Two flexible blades on a robot vacuum's roller beat rugs and sweep crumbs toward a suction throat in the middle. The roller turns at 1,080 rpm with its axis 19 mm above a hard floor, inside a housing of 20.5 mm inner radius. The housing floats on a pivot, and its lower stop would let the axis sink 1.1 mm further. Its core is 22 mm across and has a groove for each blade, 1.9 mm wide and 2 mm deep, that forms a shallow V: from the middle it runs 76 mm to one end and 72 mm to the other, and both ends lie 6 mm ahead of the middle. A jam loads the blade's edge with up to 10.9 N in all. Grit and pet hair are constant company; 200,000 blades a year.

The blade has to sweep a hard floor without dragging, and give way to grit. Natural rubber bends and resists tearing, and at this length and depth it can be pressed from a charge in a mould whose parting follows the V.

I make it 1.8 mm thick, which leaves 0.05 mm a side in the groove for glue. It stands 7.4 mm out of the core and ends at 18.4 mm radius, 2.1 mm from the housing and, with the axis at 19 mm, 0.6 mm off a hard floor; on a rug it sinks into the pile. An edge at 18.9 mm would have only 0.1 mm left, which is less than pressed rubber varies and the tyres give. But the blade can't hold the axis at 19 mm: with 1.1 mm of sag the floating housing sinks until the edge rubs on the floor under its weight. So I ask the chassis' designer to raise the chassis by 2.6 mm where the housing's lower stop lands on it, further from the pivot than the roller, which takes away the 1.1 mm at the roller. Without that the blade drags.

The edge follows a cylinder about the roller's axis. With a flat top the ends and the middle, which sit 3 mm off the centre plane, would stand out further than the stretches between them, to 18.8 mm, and have only 0.2 mm left to the floor.

In a jam, 10.9 N over 148 mm bends the root with 0.54 N mm per mm, about 1 MPa, which the rubber takes as flexing.

The part in build123d (millimetres):

```python
"""Roller blade."""

from build123d import *

DRAFT = 0.6
ROLLER_D = 38
CORE_D = 22
BLADE_X = 76
BLADE_SWEEP = 3
CORE_X = (-79.5, 77.7)
ACROSS = Plane.YZ


def discs(d, *points):
    with BuildSketch() as sketch:
        with Locations(*(points or [(0, 0)])):
            Circle(d / 2)
    return sketch.sketch


def outline(*corners):
    """A polygon; a corner (x, y, r) is rounded."""
    area = sum(a[0] * b[1] - b[0] * a[1] for a, b in zip(corners, corners[1:] + corners[:1]))
    with BuildSketch() as sketch:
        Polygon(*[c[:2] for c in corners[::1 if area > 0 else -1]], align=None)
        for x, y, r in (c for c in corners if len(c) == 3):
            fillet(sketch.vertices().sort_by_distance((x, y, 0))[0], r)
    return sketch.sketch


def tapered(sketch, start, end, draft=DRAFT, on=Plane.XY):
    """The sketch, full size at start, extruded to end and narrowing by the draft."""
    solids = extrude(sketch, end - start, dir=(0, 0, 1), mode=Mode.PRIVATE).solids()
    if draft:
        neutral = Plane((0, 0, 0), z_dir=(0, 0, 1 if end > start else -1))
        solids = [s.draft([f for f in s.faces() if abs(f.normal_at().Z) < 0.5], neutral, draft) for s in solids]
    return [s.moved(on.location * Pos(0, 0, start)) for s in solids]


def plate(sketch, start, end, mode=Mode.ADD, on=Plane.XY):
    """A straight extrusion."""
    add(tapered(sketch, start, end, 0, on), mode=mode)


BLADE_END = BLADE_X - 4
BLADE_LINE = [(-BLADE_X, -BLADE_SWEEP), (0, BLADE_SWEEP), (BLADE_END, -BLADE_SWEEP)]   # a chevron whose ends lead, and sweep dirt toward the throat


def blade_plan(thick):
    return outline(*[(x, y - thick / 2) for x, y in BLADE_LINE], *[(x, y + thick / 2) for x, y in BLADE_LINE[::-1]])


with BuildPart() as blade:
    plate(blade_plan(1.8), CORE_D / 2 - 2, ROLLER_D / 2)
    plate(discs(ROLLER_D - 1.2), *CORE_X, Mode.INTERSECT, ACROSS)   # with the axis at 19, the edge is 0.6 off a hard floor

result = blade.part
```
